This plate closes the cable box at a robot's foot and carries its connectors. Coordinates are y from the box's centreline and z up from its foot, in mm.

- Box: opening y ±134, z 45 to 135; eight M5 threads at y ±48 and ±143, z 36 and 144; face 326 wide, z 5 to 160.
- Power socket at (−58, 110): cut-out 112 × 35, four M4 at ±65, ±16.
- Signal socket at (76, 110): cut-out 82 × 35, four M4 at ±51.5, ±16.
- Air union M16×1.5 at (116, 62).
- Inside: a circuit board, 120 × 38, at (−68, 68), on four 12 mm standoffs at ±55, ±14; a battery clip, M4, at (66, 66); an earth lug, M5, at (12, 58).

Heavy cables hang from the sockets. Nobody can reach behind the plate once it is on. 400 a year.

Since no hand gets behind the fitted plate, nothing on it may need a loose nut. That sets the thickness. At 4.76 mm, S235 gives nearly seven turns of M4, six of M5 and three of the fine M16 thread, so sockets, clip, earth lug and air union all screw straight into the plate.

The blank is 304 × 126 mm with 6 mm corners. It overlaps the opening by 18 mm all round, enough for the eight 5.5 mm holes to the box. Outline and cut-outs are laser-cut in one go; the threads and the standoffs' holes follow in a jig.

The standoffs are pressed into four 4.2 mm holes and end flush outside, which holds the board about 7 mm behind the plate. The board's top edge then stays 5.5 mm below the power cut-out.

The model, in FreeCAD:

```python
"""Connector plate, laid flat: the model's x and y are the box's y and z, and its z runs outward from the box's face."""

import FreeCAD as App
import Part
from FreeCAD import Vector

CLEARANCE = {3: 3.4, 4: 4.5, 5: 5.5, 6: 6.6, 8: 9, 10: 11, 12: 13.5, 16: 17.5, 20: 22}


def grid(us, vs):
    return [(u, v) for u in us for v in vs]


def panel(u0, u1, v0, v1, r, start, end):
    box = Part.makeBox(u1 - u0, v1 - v0, end - start, Vector(u0, v0, start))
    upright = [e for e in box.Edges if e.BoundBox.ZLength > (end - start) / 2]
    return box.makeFillet(r, upright)


def around(at, w, h, r, start, end):
    return panel(at[0] - w / 2, at[0] + w / 2, at[1] - h / 2, at[1] + h / 2, r, start, end)


def drill(points, d):
    return [Part.makeCylinder(d / 2, PANEL_T + 2, Vector(u, v, -1)) for u, v in points]


PANEL_T = 4.76
# Each socket's place, the length of its cutout and the span of its screws
POWER, SIGNAL = ((-58, 110), 112, 130), ((76, 110), 82, 103)
SOCKET_CUT_W = 35
BOARD_AT, BOARD_HOLES = (-68, 68), grid((-55, 55), (-14, 14))
BATTERY_AT = (66, 66)
INLET_AT = (116, 62)
EARTH_AT = (12, 58)
PANEL_SCREWS = grid((-143, -48, 48, 143), (36, 144))
SOCKET_SCREWS = [(at[0] + y, at[1] + z) for at, cut, span in (POWER, SIGNAL) for y, z in grid((-span / 2, span / 2), (-16, 16))]
BOARD_SCREWS = [(BOARD_AT[0] + u, BOARD_AT[1] + v) for u, v in BOARD_HOLES]
STANDOFF_HOLE = 4.2

plate = panel(-152, 152, 27, 153, 6, 0, PANEL_T)
windows = [around(at, cut, SOCKET_CUT_W, 3, -1, PANEL_T + 1) for at, cut, span in (POWER, SIGNAL)]
holes = [
    *drill(PANEL_SCREWS, CLEARANCE[5]),
    *drill(SOCKET_SCREWS, 4),  # M4
    *drill([BATTERY_AT], 4),  # M4, for the battery's clip
    *drill([EARTH_AT], 5),  # M5
    *drill(BOARD_SCREWS, STANDOFF_HOLE),
    *drill([INLET_AT], 16),  # M16x1.5
]

result = plate.cut(windows + holes)
Part.show(result)
```
